The job is a ring that joins a fan wheel to the steel cup of an outer-rotor motor. The cup is 172 mm in diameter outside, and the ring is welded to it.

Datum is the face on which the wheel sits. The wheel's plate is 3 mm thick, flat out to 121 mm radius, and has a 178 H8 bore. Its six 6.6 mm screw holes lie on a 105 mm radius, the first at 15°. From behind, a plastic cooling wheel is held by three M4 screws on a 101 mm radius, at 50°, 170° and 290°.

It turns at 2,750 rpm and passes 11 N m. The wheel weighs about 3 kg, is balanced together with the rotor, comes off for service, and must go back with less than 175 g mm of unbalance. The wheel's screws can be reached from the front only. The yearly need is 4,000.

Centring matters more than strength here: 11 N m over six screws at 105 mm is only 17 N each. The wheel locates on a spigot of 178 h8, so it is turned to between 177.937 and 178 mm; the model's 177.93 mm only shows the play. The mean play is 0.063 mm. As the wheel is balanced in place, refitting can shift it by the whole play, from one side to the other: 3 kg × 0.063 mm = 189 g mm, which exceeds the limit. The loosest H8/h8 pair, with 0.126 mm, allows 378 g mm. So balance is checked after every refitting, and corrected where it is over 175 g mm. The spigot is 2.5 mm high, so it stays below the wheel's 3 mm plate.

Mild steel welds readily to the cup. The ring is laser-cut from thick plate with a 172.4 mm bore, which slips over the cup. Face and spigot are turned after welding, because welding would pull a finished seat out of true.

The flange is 234 mm in diameter and 7.5 mm thick behind the seat. That gives the M6 screws 1.25 diameters of thread, so they need no nuts behind. Three M4 threads take the cooling wheel.

The model, in build123d:

```python
"""Rotor flange."""

from build123d import *

PLATE = 500
WHEEL_BORE, SPIGOT_PLAY, SPIGOT_H, CHAMFER = 178, 0.07, 2.5, 0.5  # the wheel's centring fit, H8/h8
WHEEL_SCREW_R = 105
WHEEL_SCREW_ANGLE = 15
FLANGE_D, FLANGE_T, FLANGE_BORE = 234, 7.5, 172.4
POST_R = 101


def circle_of(radius, count, start=0):
    return [(p.position.X, p.position.Y) for p in PolarLocations(radius, count, start)]


WHEEL_SCREWS = circle_of(WHEEL_SCREW_R, 6, WHEEL_SCREW_ANGLE)
POSTS = circle_of(POST_R, 3, 50)


def drilled(places, d):
    with BuildSketch() as sketch:
        with Locations(*places):
            Circle(d / 2)
    extrude(sketch.sketch, PLATE, both=True, mode=Mode.SUBTRACT)


def turned(corners):
    with BuildPart() as part:
        with BuildSketch(Plane.XZ):
            Polygon(*corners, align=None)
        revolve()
    return part.part


def wheel_seat():
    """The spigot and the face, from the spigot's tip outward."""
    r = (WHEEL_BORE - SPIGOT_PLAY) / 2
    return [(r - CHAMFER, -SPIGOT_H), (r, CHAMFER - SPIGOT_H), (r, 0), (FLANGE_D / 2, 0)]


with BuildPart() as part:
    add(turned([(FLANGE_BORE / 2, -SPIGOT_H), *wheel_seat(), (FLANGE_D / 2, FLANGE_T), (FLANGE_BORE / 2, FLANGE_T)]))
    drilled(WHEEL_SCREWS, 6)
    drilled(POSTS, 4)

result = part.part
```
